- Closes the top of a vertical cable passage on the slewing axis of a robot, and carries the gland that grips the cables.
- The column turns ±180°. The cables join the axis 370 mm below the column's pad and don't twist before that; the most delicate one bears 480° of twist per metre.
- Pad: flat, at least 116 mm wide, with four M5 threads on a 98 mm circle round the 72 mm passage. Screws are driven from above with a long straight key.
- Gland: M50 × 1.5 with a lock nut 60 mm across flats and 7 mm thick; its outer hexagon is also 60 mm across flats.
- Must keep out dust and jets of water.
- The motors' 400 V cores run inside it without their sheaths, so a metal part must be earthed to the column.
- Yearly need: 300.

The height follows from the twist. A gland on the pad itself would leave 370 mm of free cable: 180° / 0.37 m = 486° per metre, which is too much. Raised by 150 mm it gives 180 / 0.52 = 346° per metre.

Everything is round, so the part is turned from hollow aluminium bar, which leaves less to bore out.

- The bore is 73, because the lock nut measures 69.3 across its corners and must go up inside.
- The roof is 6 thick, with a 50.5 hole for the gland.
- The body is 80 outside, which leaves a 3.5 wall. The M5 heads on the 98 circle clear it by almost 5, so a straight key gets past.
- The flange is 112 across and 6 thick. It is flat underneath, for a gasket on the pad.

It is painted against the spray, but not under the four screw heads. The gasket parts it from the column, so these screws are its earth: they bear on bare metal and go in dry, without threadlocker.

The part in build123d (millimetres):

```python
"""Cable dome."""

from collections import namedtuple
from math import asin, atan2, cos, dist, pi, radians, sin, tan
from build123d import *

STOCK = 4  # on cast faces that are machined
LEAD_IN = 0.8  # chamfer at the mouth of a seat
PITCH = {3: 0.5, 4: 0.7, 5: 0.8, 6: 1, 8: 1.25, 10: 1.5, 12: 1.75, 16: 2, 20: 2.5, 24: 3}  # ISO 261
CLEAR = {3: 3.4, 4: 4.5, 5: 5.5, 6: 6.6, 8: 9, 10: 11, 12: 13.5, 16: 17.5, 20: 22, 24: 25}  # ISO 273
SOCKET_HEAD = {3: (5.5, 2.5), 4: (7, 3), 5: (8.5, 4), 6: (10, 5), 8: (13, 6), 10: (16, 8), 12: (18, 10), 16: (24, 14)}  # ISO 4762: head, key
CENTRE = (0, 0)
DOWN = (Align.CENTER, Align.CENTER, Align.MAX)
WAYS = {"+X": (1, 0, 0), "-X": (-1, 0, 0), "+Y": (0, 1, 0), "-Y": (0, -1, 0), "+Z": (0, 0, 1), "-Z": (0, 0, -1)}
Holes = namedtuple("Holes", "name way level spots d depth thread sink reamed through point", defaults=(0, None, False, False, 140))
Land = namedtuple("Land", "name way level at d cored spigot above", defaults=(0, 0, 2 * STOCK))
Pocket = namedtuple("Pocket", "name way level belt above", defaults=(2 * STOCK,))
Groove = namedtuple("Groove", "name way level at d width")  # in a bore, from its level outward
Round = namedtuple("Round", "start outer bore edge", defaults=((), 0.5))  # outer and bore: steps (diameter, up to z)


def face_at(way, level, at=CENTRE):
    origin = {"X": (level, *at), "Y": (at[0], level, at[1]), "Z": (*at, level)}[way[1]]
    return Plane(origin, x_dir=(0, 1, 0) if way[1] == "X" else (1, 0, 0), z_dir=WAYS[way])


def on(way, level, at=CENTRE, turn=0):
    return face_at(way, level, at).location * Rot(0, 0, turn)


def polar(r, angle, centre=CENTRE):
    return (centre[0] + r * cos(radians(angle)), centre[1] + r * sin(radians(angle)))


def ring(count, circle, centre=CENTRE, first=0.5):
    """A bolt circle; its first hole lies that part of a pitch from the u axis."""
    return [polar(circle / 2, (k + first) * 360 / count, centre) for k in range(count)]


def seen(way, belt):
    """The belt in the coordinates of a face that looks that way."""
    return [(u, -v, r) for u, v, r in belt[::-1]] if way in ("+Y", "-Z", "-X") else list(belt)


def rounded(*corners):
    """The belt of a polygon whose corners are (u, v) or (u, v, radius)."""
    belt = []
    for k, (u, v, *radius) in enumerate(corners):
        a, b = ((Vector(*corners[(k + step) % len(corners)][:2]) - Vector(u, v)).normalized() for step in (-1, 1))
        r, sine = sum(radius), b.cross(a).Z
        centre = Vector(u, v) + (a + b) * (r / abs(sine) if r else 0)
        belt.append((centre.X, centre.Y, r if sine > 0 else -r))
    return belt


def disc(d, at=CENTRE):
    return [(*at, d / 2)]


def wraps(belt):
    """For each circle of a belt: where the belt meets it, the middle of the wrap, and where it leaves."""
    heads = [atan2(b[1] - a[1], b[0] - a[0]) - asin((b[2] - a[2]) / dist(a[:2], b[:2])) for a, b in zip(belt, belt[1:] + belt[:1])]
    out = []
    for k, (u, v, r) in enumerate(belt):
        turn = (heads[k] - heads[k - 1]) % (2 * pi) - (2 * pi if r < 0 else 0)
        out.append([(u + r * sin(heads[k - 1] + part * turn), v - r * cos(heads[k - 1] + part * turn)) for part in (0, 0.5, 1)])
    return out


def outline(belt, plane=Plane.XY):
    with BuildSketch(plane) as sketch:
        if len(belt) == 1:
            with Locations(belt[0][:2]):
                Circle(belt[0][2])
        else:
            points = wraps(belt)
            with BuildLine():
                for k, wrap in enumerate(points):
                    Line(points[k - 1][2], wrap[0])
                    if belt[k][2]:
                        ThreePointArc(*wrap)
            make_face()
    return sketch.sketch


def block(way, level, belt, height, mode=Mode.ADD):
    """A straight extrusion."""
    extrude(outline(seen(way, belt), face_at(way, level)), height, dir=WAYS[way], mode=mode)


def spin(axis, corners, at=CENTRE, mode=Mode.ADD):
    """A revolve of corners (radius, level) or (radius, level, fillet)."""
    plane = face_at("+" + axis, 0, at)
    section = outline(rounded(*corners), Plane(plane.origin, x_dir=plane.x_dir, z_dir=-plane.y_dir))
    revolve(section, Axis(plane.origin, plane.z_dir), mode=mode)


def stepped(start, steps, edge, side):
    """The corners (radius, z) of turned steps, outside (side 1) or inside (-1), with a chamfer on each free edge but a groove's."""
    corners, z0 = [], start
    for k, (d, z1) in enumerate(steps):
        ends = []
        for j, z, way in ((k - 1, z0, 1), (k + 1, z1, -1)):
            groove = 0 < j < len(steps) - 1 and steps[j][0] < min(steps[j - 1][0], steps[j + 1][0])
            free = not 0 <= j < len(steps) or side * (d - steps[j][0]) > 2 * edge + 0.5 and not groove
            ends.append([(d / 2 - side * edge, z), (d / 2, z + way * edge)][::way] if free and edge and d else [(d / 2, z)])
        corners, z0 = corners + ends[0] + ends[1], z1
    return corners


def lathe(shape, mode=Mode.ADD):
    bore = shape.bore or [(0, shape.outer[-1][1])]
    spin("Z", stepped(shape.start, shape.outer, shape.edge, 1) + stepped(shape.start, bore, shape.edge, -1)[::-1], mode=mode)


def bolted(name, way, level, spots, d, depth, sink=0):
    return Holes(name, way, level, spots, CLEAR[d], depth, sink=(SOCKET_HEAD[d][0] + 1, sink) if sink else None, through=True)


def hole_cutter(holes):
    r = (holes.d - (PITCH[holes.d] if holes.thread else 0.2 * holes.reamed)) / 2
    depth = holes.depth + (holes.reamed and not holes.through)
    mouth, length = (holes.d, holes.thread) if holes.thread else holes.sink or (holes.d, holes.depth)
    with BuildPart() as cutter:
        Cylinder(mouth / 2, length, align=DOWN)
        spin("Z", [(0, -depth - (0 if holes.through else r / tan(radians(holes.point / 2)))), (r, -depth), (r, 0), (0, 0)])
    return cutter.part


def cutters(cut):
    """What a machined feature takes away."""
    if isinstance(cut, Holes):
        drill = hole_cutter(cut)
        return [on(cut.way, cut.level, at) * drill for at in cut.spots]
    with BuildPart() as cutter:
        if isinstance(cut, Pocket):
            block(cut.way, cut.level, cut.belt, cut.above)
        elif isinstance(cut, Groove):
            block(cut.way, cut.level, disc(cut.d, cut.at), cut.width)
        else:
            r, out = cut.d / 2, sum(WAYS[cut.way])
            if isinstance(cut, Land):
                corners = [(cut.spigot / 2, 0), (r, 0), (r, cut.above), (cut.spigot / 2, cut.above)]
            else:
                corners = [(0, -cut.depth), (r, -cut.depth), *([(r, -LEAD_IN), (r + LEAD_IN, 0)] if cut.fit else [(r, 0)]), (0, 0)]
            spin(cut.way[1], [(q, cut.level + out * h) for q, h in corners], cut.at)
    return [cutter.part]


def machine(*cuts):
    """Takes the machined features off the part in hand: faces and seats first, then the holes."""
    for drilled in (False, True):
        if tools := [tool for cut in cuts if isinstance(cut, Holes) == drilled for tool in cutters(cut)]:
            add(tools, mode=Mode.SUBTRACT)


DOME_H, DOME_FLANGE, DOME_ROOF, DOME_SCREWS = 150, 6, 6, ring(4, 98)
DOME = Round(0, [(112, DOME_FLANGE), (80, DOME_H)], [(73, DOME_H - DOME_ROOF), (50.5, DOME_H)], 1)
DOME_HOLES = bolted("screws", "-Z", 0, DOME_SCREWS, 5, DOME_FLANGE)

with BuildPart() as dome:
    lathe(DOME)
    machine(DOME_HOLES)

result = dome.part
```
